The barrel is the body of a small double-acting air cylinder; a piston runs in it between two screwed-on caps.

- Piston: 25 mm running diameter, 13.7 mm long, 40 mm of travel, stopping 0.4 mm inside each joint face. Its seals stand 25.74 mm across before they enter.
- Caps: 40 mm square, 7 mm corners, with a 20 mm wide, 1.5 mm high strip on one side; the sides run on flush. Each has a channel from 24.3 to 27.5 mm diameter, 2.25 mm deep from the joint face. The barrel must centre the cap there and press a 25.5 x 1 mm O-ring to 0.75 mm.
- Four M8 x 1 screws at each end on a 26 mm square, entering 9.5 mm.
- T-shaped magnetic switches on the three plain sides: neck 5 mm, foot 6.7 mm, depth 4.7 mm, fully sunk.
- 10 bar working, 15 bar proof.
- 20,000 a year.

Three T-slots along the whole length settle the process: I extrude the section in 6063-T6 and saw it. Travel, piston and two 0.4 mm gaps make 54.5 mm between the joint faces.

The slots are 5.3 mm at the mouth, 7 mm inside and 5 mm deep, leaving 2.5 mm of wall to the bore. Between the joint faces the bore's thinnest wall is 1.9 mm, beside the tapped holes; at 15 bar it sees 1.5 x 12.5 / 1.9 = 10 MPa. The holes share their centres with the 7 mm corners, so 3 mm stands evenly round the outside of each thread. They are tapped 12 mm deep, 2.5 mm more than the screws need.

At each end a rim 27.44 mm across and 1.5 mm high fits the cap's channel with 0.06 mm of play, and leaves the 0.75 mm for the O-ring. A 15° cone, 25.8 mm at the mouth, takes in the seals. The bore is honed for them, then the barrel is anodised.

The model, in CadQuery:

```python
"""Barrel."""

import cadquery as cq

BORE = 25
SIDE, CORNER_R, EDGE_R = 40, 7, 0.4
STRIP_W, STRIP_H = 20, 1.5
SLOT_MOUTH, SLOT_DEPTH = 5.3, 5
SLOT_W, SLOT_LIP = 7, 1.3  # T-slot for standard magnetic switches
SLOT_ANGLES = (0, 180, 270)
BOLT_SQUARE = 26  # ISO 21287 mounting pattern for a 25 mm bore
BARREL_L = 54.5
RIM_D, RIM_L, RIM_PLAY = 27.5, 1.5, 0.06  # a rim at each end centres the cap and presses its O-ring
LEAD_D, LEAD_ANGLE = 25.8, 15  # lead-in for the piston seals
TAPPED_L = 12
SCREW_D = 8
SCREW_PITCH = 1
CORE_D = SCREW_D - SCREW_PITCH
CORNERS = [(i * BOLT_SQUARE / 2, j * BOLT_SQUARE / 2) for i, j in ((1, 1), (-1, 1), (-1, -1), (1, -1))]


def profile(length):
    """The extruded outline that barrel and caps share."""
    body = (
        cq.Workplane("XY")
        .box(SIDE, SIDE, length)
        .edges("|Z")
        .fillet(CORNER_R)
        .union(cq.Workplane("XY", origin=(0, SIDE / 2, 0)).box(STRIP_W, 2 * STRIP_H, length))
    )
    slot = (
        cq.Workplane("XY")
        .box(SLOT_DEPTH, SLOT_MOUTH, length, centered=(False, True, True))
        .union(cq.Workplane("XY").box(SLOT_DEPTH - SLOT_LIP, SLOT_W, length, centered=(False, True, True)))
        .translate((SIDE / 2 - SLOT_DEPTH, 0, 0))
    )
    for angle in SLOT_ANGLES:
        body = body.cut(slot.rotate((0, 0, 0), (0, 0, 1), angle))
    return (
        body.edges("|Z")
        .filter(lambda e: min(abs(e.Center().x), abs(e.Center().y)) <= STRIP_W / 2 + 1e-4)
        .fillet(EDGE_R)
    )


rim = cq.Workplane("XY").circle((RIM_D - RIM_PLAY) / 2).extrude(BARREL_L / 2 + RIM_L, both=True)
cores = cq.Workplane("XY").pushPoints(CORNERS).circle(CORE_D / 2).extrude(BARREL_L / 2, both=True)

barrel = profile(BARREL_L).union(rim).cut(cores)
for plane in ("XY", "YX"):
    end = cq.Workplane(plane).workplane(offset=BARREL_L / 2)
    barrel = (
        barrel.copyWorkplane(end.workplane(offset=RIM_L))
        .pushPoints([(0, 0)])
        .cskHole(BORE, LEAD_D, 2 * LEAD_ANGLE)
        .copyWorkplane(end)
        .pushPoints(CORNERS)
        .hole(SCREW_D, TAPPED_L)
    )

result = barrel
```
